Two 12 V blocks, each 151 long, 65 wide and 94 high with terminals 4 mm higher, travel in a box that hangs on a fixed saddle under a machine. You design the part that forms the box's floor and ends; flat panels, 1.5 thick, will close its two long sides, and a lid goes on top. The saddle is a level plate 120 long, and the box must sit on it without screws, yet not slide lengthwise when the machine brakes. Across the saddle there is room for 102 over everything. Above it, your part may rise 80 at most. Each block stands on a 2 mm mat and has soft pads at its outer end and sides. Water that drips in must get out. Loaded, the box weighs about 6 kg and is lifted off daily. 40 a year.

To sit on the saddle and be held lengthwise by shape alone, the box straddles it: one block hangs on each side, and a notch in the floor drops over the plate. The notch is 124 wide for the 120 saddle, 2 mm of play at each end, and 34 deep.

One strip of 1.5 mm stainless, 89 wide, makes both ends, both floors and the notch with six bends. The welded side panels bring it to 92. Folding it from one strip leaves no seam across the floor, where the weight hangs.

- Each bay is 154 long inside, so a 151 block fits with a squeezed end pad.
- The ends are 103 high and rise 69 above the saddle. Mat, block and terminals end 1.5 mm below that rim, so nothing stands proud of it. That does not shield the terminals: until the lid is on they are open from above, and a dropped spanner can short them. The leads need insulated receptacles that cover them.
- A 6 mm drain in each floor sits 38.5 off the middle line, beside the block and its mat, which would otherwise cover it.

CAD program (CadQuery, mm):

```python
"""Battery trough. Z points up from a level 128 above the saddle; X runs lengthwise from the saddle's middle."""

import cadquery as cq

SHEET = 1.52
DRAIN = 6
SADDLE_Z = -128
BATTERY_BOX_L = 438
BATTERY_BOX_W = 92
BATTERY_BOX_LOW = -162
BATTERY_BOX_RIM = -59
NOTCH_W = 124
BATTERY_L = 151
BATTERY_W = 65
BATTERY_X = (NOTCH_W + BATTERY_L) / 2 + SHEET + 0.1


def both(half):
    return -half, half


def round_bends(body, radius, corners):
    """Fillet the bends at these corners of the section and at their mirror images."""
    edges = [
        body.edges(cq.selectors.NearestToPointSelector((side * x, 0, z))).val()
        for x, z in corners
        for side in both(1)
    ]
    return body.newObject(edges).fillet(radius)


# Right half of the section: underside from rim to saddle, upper side from saddle to rim
under = [
    (BATTERY_BOX_L / 2, BATTERY_BOX_RIM),
    (BATTERY_BOX_L / 2, BATTERY_BOX_LOW),
    (NOTCH_W / 2, BATTERY_BOX_LOW),
    (NOTCH_W / 2, SADDLE_Z),
]
upper = [
    (NOTCH_W / 2 + SHEET, SADDLE_Z + SHEET),
    (NOTCH_W / 2 + SHEET, BATTERY_BOX_LOW + SHEET),
    (BATTERY_BOX_L / 2 - SHEET, BATTERY_BOX_LOW + SHEET),
    (BATTERY_BOX_L / 2 - SHEET, BATTERY_BOX_RIM),
]
outline = under + [(-x, z) for x, z in reversed(under)] + [(-x, z) for x, z in reversed(upper)] + upper

trough = cq.Workplane("XZ").polyline(outline).close().extrude(BATTERY_BOX_W / 2 - SHEET, both=True)
trough = round_bends(trough, 2 * SHEET, under[1:3] + upper[:1])  # outside of the bends
trough = round_bends(trough, SHEET, under[3:] + upper[1:3])  # inside of the bends

drains = (
    cq.Workplane("XY", origin=(0, 0, BATTERY_BOX_LOW))
    .pushPoints([(x, BATTERY_W / 2 + DRAIN) for x in both(BATTERY_X)])
    .circle(DRAIN / 2)
    .extrude(6, both=True)
)

result = trough.cut(drains)
```
